Design the underside of a waterproof drone's hull, which also carries legs, camera and bait. Coordinates start at the middle of the rotor square, z from the ground. The plastic hull sits on top at z 112.5, 120 × 304 mm over its rim, with fourteen M3 inserts and a 2 mm silicone gasket to squeeze by a quarter; its four shoulders, 38 mm wide and 121 mm out at 45°, are wet inside. Leg tubes of 8 mm enter at (±76.5, ±73, 92) from feet at (±126, ±102.5, 7.5). At z 100 hang the camera, on M3 screws at (±28.5, -110) and (±28.5, -44), and the bait release, at (6.8, 4) and (6.8, 56). The screw at y 4 is pulled by 75 N in hover and 226 N if a line snags. Inside, a circuit board stands on a 46 × 36 mm pattern centred at y -108. A second board hangs from the hull over y -64 to 58, its underside at z 106.2. Two sealed sockets, for the leads to camera and bait release, need 6.2 mm holes in the floor at (0, -99) and (-45, 72). Salt water, IP67, 2,000 a year.

Legs and bait load this piece at a few points, so I want a stiff plastic that holds inserts: PA6-GF30, injection moulded, with a 2.5 mm floor.

Three ribs cross the floor at y -10, 4 and 18. They carry the bait's pull from the front release screw to the side walls. The 226 N on that insert still needs a pull-out test.

The gasket lies in a seat 1.5 mm deep, which gives the quarter of squeeze when the hull touches down. The screw holes are 4 mm wide, because hull and tray shrink differently in their moulds.

The leg sockets slant, and a core drawn straight up can't form their whole bore. They are partly cored, then drilled to 8.1 mm in a jig, with a cross-screw hole in each. The plates that close the wet shoulders drain through 2.5 mm holes. These can't empty the leg sockets, whose cores reach down to z 99, 11 mm below the plates' floor: salt water would stay there and run into the open tops of the leg tubes, about 2 ml in each. So the jig also drills a 2.5 mm drain through each socket's outer wall at z 102. Any lower, it would cut the ring that grips the tube at the socket's mouth.

The drain can't keep out water that falls straight into a tube. I ask the legs' designer to close each tube's upper end with a nylon plug for its 5 mm bore, 12 mm long, glued in before the cross hole is drilled. It must be flush, as the tube ends 0.3 mm short of the bore's shoulder. At that length the cross screw bites into it, and no water gets in by the screw's holes. About 0.1 ml still stays in each socket, on the plug and below the drain.

The model, in FreeCAD:

```python
"""Belly tray."""

import FreeCAD as App
import Part
from FreeCAD import Vector
from math import atan2, cos, degrees, hypot, radians, sin, sqrt, tan

SEAM_Z = 112.5  # hull above, belly tray below
HULL_HALF = 57.5
STRAIGHT = 80
CORNER_R = 5
CORNER_HALF = 49  # half width at the corners
HULL_ENDS = [(1, 144, 150.5), (-1, 142, 148.5)]  # tail and nose: way along y, distance of the corners and of the middle
RIM = 2.5
SHOULDER_END = 121
SHOULDER_HALF = 19
DRAFT = 1
BELLY_SCREWS = [  # x, y and the direction of the nearest wall
    *[(s * x, y, 90 - s * way) for s in (1, -1) for x, y, way in ((38, -138, 180), (51, -84, 90), (51, -25.5, 90), (51, 25.5, 90), (51, 84, 90), (38, 140, 0))],
    (0, -142, -90), (0, 144, 90),
]
BELLY_Z, BAND_Z, TRAY_WALL = 100, 107.5, 2.5
FLOOR_Z = BELLY_Z + TRAY_WALL
BELLY_HOLE, BELLY_WELL_D = 4, 6.5  # wide, since tray and hull shrink differently
GASKET_SEAT = 1.5
GASKET_EDGES = (1.1, -2)
GASKET_LOBE = 9.4
BELLY_HEAD_Z = 108.7
INSERT_D = 4
INSERT_HOLE = 4
BOSS_D = 8
BOARD_Z = 106.2
PORT_HOLE = 6.2
PORTS = [(0, -99), (-45, 72)]
DRAIN_AT, DRAIN_D, RIBS_Y, RIB_SIZE = (115.5, -9), 2.5, (-10, 4, 18), (1.5, 2.6)
LEG_BORE = 8.1
LEG_TOP, LEG_FOOT = Vector(76.5, 73, 92), Vector(126, 102.5, 7.5)  # mouth of the socket, middle of the foot
LEG_IN = 15
SOCKET_D = 12.6
SOCKET_DRAIN_Z = 102  # empties the slot cored into each socket; lower, it would cut the ring round the tube
LEG_SCREW_AT = 6  # the cross screw, from the socket's mouth
FOOT_SCREW_HOLE = 2.4
LEG_WAY = (LEG_TOP - LEG_FOOT).normalize()
CORNERS = {  # direction
    "front left": -45,
    "rear left": 45,
    "rear right": 135,
    "front right": -135,
}
FLIGHT_Y = -108
FLIGHT_PITCH = (46, 36)
TILT_Y = -77
DAMPER_X = 28.5
HANGER_SCREW = 33
BRACKET_SCREWS = [(6.8, 4), (6.8, 56)]
SIDES = (1, -1)
FLIGHT_HOLES = [(a * FLIGHT_PITCH[0] / 2, FLIGHT_Y + b * FLIGHT_PITCH[1] / 2) for a in SIDES for b in SIDES]
HANGER_HOLES = [(a * DAMPER_X, TILT_Y + b * HANGER_SCREW) for a in SIDES for b in SIDES]
UP = Vector(0, 0, 1)


def turned(shape, way):
    return shape.rotated(Vector(0, 0, 0), UP, way)


def oblong(x0, x1, y0, y1, z, radius=0):
    """A rectangular wire at height z, with rounded corners if there is a radius."""
    if not radius:
        return Part.makePolygon([Vector(x0, y0, z), Vector(x1, y0, z), Vector(x1, y1, z), Vector(x0, y1, z), Vector(x0, y0, z)])
    r = radius
    centres = [(x1 - r, y1 - r, 0), (x0 + r, y1 - r, 90), (x0 + r, y0 + r, 180), (x1 - r, y0 + r, 270)]
    arcs = [[Vector(x + r * cos(radians(t + a)), y + r * sin(radians(t + a)), z) for a in (0, 45, 90)] for x, y, t in centres]
    edges = []
    for i, arc in enumerate(arcs):
        edges.append(Part.Arc(*arc).toShape())
        edges.append(Part.LineSegment(arc[2], arcs[(i + 1) % 4][0]).toShape())
    return Part.Wire(edges)


def drafted(x0, x1, y0, y1, z, high, radius=0):
    """An oblong block that starts at z and narrows by the draft."""
    d = abs(high) * tan(radians(DRAFT))
    end = oblong(x0 + d, x1 - d, y0 + d, y1 - d, z + high, radius - d if radius else 0)
    return Part.makeLoft([oblong(x0, x1, y0, y1, z, radius), end], True)


def lever(length, r, z):
    """Two circles, length apart along x, and the tangents between them."""
    a, b = Vector(0, -r, z), Vector(length, -r, z)
    c, d = Vector(length, r, z), Vector(0, r, z)
    return Part.Wire([
        Part.LineSegment(a, b).toShape(),
        Part.Arc(b, Vector(length + r, 0, z), c).toShape(),
        Part.LineSegment(c, d).toShape(),
        Part.Arc(d, Vector(-r, 0, z), a).toShape(),
    ])


def hull_corner(w, c, corner, middle, r):
    """Points along the side's arc, the rounded corner and up to the end's arc."""
    side = ((w - c) ** 2 + (corner - STRAIGHT) ** 2) / (2 * (w - c))
    end = (c**2 + (middle - corner) ** 2) / (2 * (middle - corner))
    side_centre, end_centre = Vector(w - side, STRAIGHT, 0), Vector(0, middle - end, 0)
    between = end_centre - side_centre
    gap = between.Length
    along = ((side - r) ** 2 - (end - r) ** 2 + gap**2) / (2 * gap)
    across = sqrt((side - r) ** 2 - along**2)
    e = between * (1 / gap)
    centre = side_centre + e * along + Vector(-e.y, e.x, 0) * across
    to_side = (centre - side_centre).normalize()
    to_end = (centre - end_centre).normalize()
    return [
        Vector(w, STRAIGHT, 0),
        side_centre + (Vector(1, 0, 0) + to_side).normalize() * side,
        side_centre + to_side * side,
        centre + (to_side + to_end).normalize() * r,
        end_centre + to_end * end,
    ]


def seam_plan(z, out):
    """The hull's outline at the seam, grown by out."""
    edges = []
    for s, corner, middle in HULL_ENDS:
        half = hull_corner(HULL_HALF + out, CORNER_HALF + out, corner + out, middle + out, max(CORNER_R + out, 1.5))
        points = half + [Vector(0, middle + out, 0)] + [Vector(-p.x, p.y, 0) for p in reversed(half)]
        points = [Vector(s * p.x, s * p.y, z) for p in points]
        edges += [Part.Arc(*points[i:i + 3]).toShape() for i in range(0, 10, 2)]
        last = points[-1]
        edges.append(Part.LineSegment(last, Vector(last.x, -last.y, z)).toShape())
    return Part.Wire(edges)


def screw_lobes():
    """A lobe round each belly screw that runs into the nearest wall."""
    low = FLOOR_Z - 1
    r = GASKET_LOBE / 2
    lobe = Part.makeLoft([lever(12, r, SEAM_Z), lever(12, r + (SEAM_Z - low) * tan(radians(DRAFT)), low)], True)
    return [lobe.transformed(App.Placement(Vector(x, y, 0), App.Rotation(UP, way)).toMatrix()) for x, y, way in BELLY_SCREWS]


def leg_sockets():
    """Frames at the sockets' mouths, with x toward the hull."""
    return [
        App.Placement(Vector(a * LEG_TOP.x, b * LEG_TOP.y, LEG_TOP.z), App.Rotation(UP, degrees(atan2(b * LEG_WAY.y, a * LEG_WAY.x))))
        for a in SIDES for b in SIDES
    ]


LEG_SLOPE = Vector(hypot(LEG_WAY.x, LEG_WAY.y), 0, LEG_WAY.z)


def leg_socket():
    """The slanted socket with the upright gusset that lets it leave the mould."""
    r, run, high = SOCKET_D / 2, LEG_SLOPE.x / LEG_SLOPE.z, BAND_Z + 1 - LEG_TOP.z
    socket = Part.makeLoft([lever(0.2, r - 0.2, -4), lever(high * run + 2, r + 0.2, high)], True)
    socket = socket.translated(Vector(-0.2, 0, 0))
    above = Part.makeBox(80, 80, 80, Vector(-40, -40, 0))
    above.Placement = App.Placement(Vector(0, 0, 0), App.Rotation(UP, LEG_SLOPE))
    return socket.common(above)


def socket_core():
    """Cores the socket out from above"""
    under = Vector(LEG_SLOPE.z, 0, -LEG_SLOPE.x)
    low, high, top = LEG_SLOPE * 5.4 + under * 2.6, LEG_SLOPE * 19 + under * 2.6, SEAM_Z - LEG_TOP.z
    slot = drafted(-3.6, high.x + 0.3, -2, 2, top, -top, 1.5)
    points = [(low.x, low.z), (high.x, high.z), (high.x + 1, top), (-5, top), (-5, low.z + (low.x + 5) * LEG_SLOPE.x / LEG_SLOPE.z)]
    side = Part.Face(Part.makePolygon([Vector(x, 3, z) for x, z in points + points[:1]]))
    return slot.common(side.extrude(Vector(0, -6, 0)))


def tray_moulding():
    tray = Part.makeLoft([seam_plan(BELLY_Z, -2), seam_plan(BAND_Z, 1.2)], True)
    tray = tray.makeFillet(1.2, [e for e in tray.Edges if e.CenterOfMass.z < BELLY_Z + 0.01])
    parts = [Part.makeLoft([seam_plan(BAND_Z, RIM - 0.1), seam_plan(SEAM_Z, RIM)], True)]
    shoulder = drafted(58, SHOULDER_END, -SHOULDER_HALF, SHOULDER_HALF, SEAM_Z, BAND_Z - SEAM_Z, 2.2)
    parts += [turned(shoulder, way) for way in CORNERS.values()]
    socket = leg_socket()
    parts += [socket.transformed(mouth.toMatrix()) for mouth in leg_sockets()]
    tray = tray.multiFuse(parts).removeSplitter()

    # The shoulder plates and gussets are cored from above; this hole drains the plate, and a drilled one the socket
    beside = Part.Face(seam_plan(BELLY_Z, RIM + 0.3)).extrude(Vector(0, 0, 20))
    pocket = Part.Face(oblong(58, SHOULDER_END - TRAY_WALL, TRAY_WALL - SHOULDER_HALF, SHOULDER_HALF - TRAY_WALL, SEAM_Z, 1.2)).extrude(Vector(0, 0, -TRAY_WALL))
    drain = Part.makeCylinder(DRAIN_D / 2, SEAM_Z - BAND_Z, Vector(*DRAIN_AT, BAND_Z))
    core = socket_core()
    for way in CORNERS.values():
        tray = tray.cut(turned(pocket, way).cut(beside))
        tray = tray.cut(turned(drain, way))
    for mouth in leg_sockets():
        tray = tray.cut(core.transformed(mouth.toMatrix()))

    inside = Part.makeLoft([seam_plan(FLOOR_Z, -4.2), seam_plan(BAND_Z, -2.1), seam_plan(SEAM_Z, -2)], True, True)
    tray = tray.cut(inside.cut(screw_lobes()))
    tray = tray.cut(Part.Face(seam_plan(SEAM_Z, GASKET_EDGES[0] + 0.3)).extrude(Vector(0, 0, -GASKET_SEAT)))

    holes = []
    for x, y, _ in BELLY_SCREWS:
        holes.append(Part.makeCone(BELLY_WELL_D / 2 + 0.1, BELLY_WELL_D / 2, BELLY_HEAD_Z - BELLY_Z, Vector(x, y, BELLY_Z)))
        holes.append(Part.makeCylinder(BELLY_HOLE / 2, SEAM_Z - BELLY_HEAD_Z, Vector(x, y, BELLY_HEAD_Z)))
    parts = []
    for y in RIBS_Y:  # they carry the bait's weight to the walls
        parts.append(drafted(-HULL_HALF + 1.5, HULL_HALF - 1.5, y - RIB_SIZE[0] / 2, y + RIB_SIZE[0] / 2, FLOOR_Z, RIB_SIZE[1]))
    for x, y in FLIGHT_HOLES:
        parts.append(Part.makeCone(BOSS_D / 2, BOSS_D / 2 - 0.2, BOARD_Z - FLOOR_Z, Vector(x, y, FLOOR_Z)))
        holes.append(Part.makeCylinder(INSERT_D / 2, INSERT_HOLE, Vector(x, y, BOARD_Z - INSERT_HOLE)))
    for x, y in HANGER_HOLES + BRACKET_SCREWS:
        parts.append(Part.makeCone(BOSS_D / 2, BOSS_D / 2 - 0.2, BOARD_Z - 0.6 - FLOOR_Z, Vector(x, y, FLOOR_Z)))
        holes.append(Part.makeCylinder(INSERT_D / 2, INSERT_HOLE, Vector(x, y, BELLY_Z)))
    for x, y in PORTS:
        holes.append(Part.makeCylinder(PORT_HOLE / 2, FLOOR_Z - BELLY_Z, Vector(x, y, BELLY_Z)))
    return tray.multiFuse(parts).removeSplitter().cut(holes)


def make_belly_tray():
    tray = tray_moulding()
    r = LEG_BORE / 2
    bore = Part.makeCylinder(r, LEG_IN + 1, -LEG_SLOPE, LEG_SLOPE)
    bore = bore.fuse(Part.makeCone(r, 0, 0.3 * LEG_BORE, LEG_SLOPE * LEG_IN, LEG_SLOPE))
    drain = Part.makeCylinder(DRAIN_D / 2, SOCKET_D / 2 + 1, Vector(-SOCKET_D / 2 - 1, 0, SOCKET_DRAIN_Z - LEG_TOP.z), Vector(1, 0, 0))
    for mouth in leg_sockets():
        # The cross screw is on that side of each socket which faces the middle of the aircraft
        s = 1 if mouth.Rotation.multVec(Vector(0, 1, 0)).y * mouth.Base.y < 0 else -1
        seat = LEG_SLOPE * LEG_SCREW_AT + Vector(0, s * (SOCKET_D / 2 + 0.05), 0)
        screw = Part.makeCylinder(FOOT_SCREW_HOLE / 2, SOCKET_D / 2 + 1, seat + Vector(0, s, 0), Vector(0, -s, 0))
        for hole in (bore, drain, screw):
            tray = tray.cut(hole.transformed(mouth.toMatrix()))
    return tray.removeSplitter()


result = make_belly_tray()
Part.show(result)
```
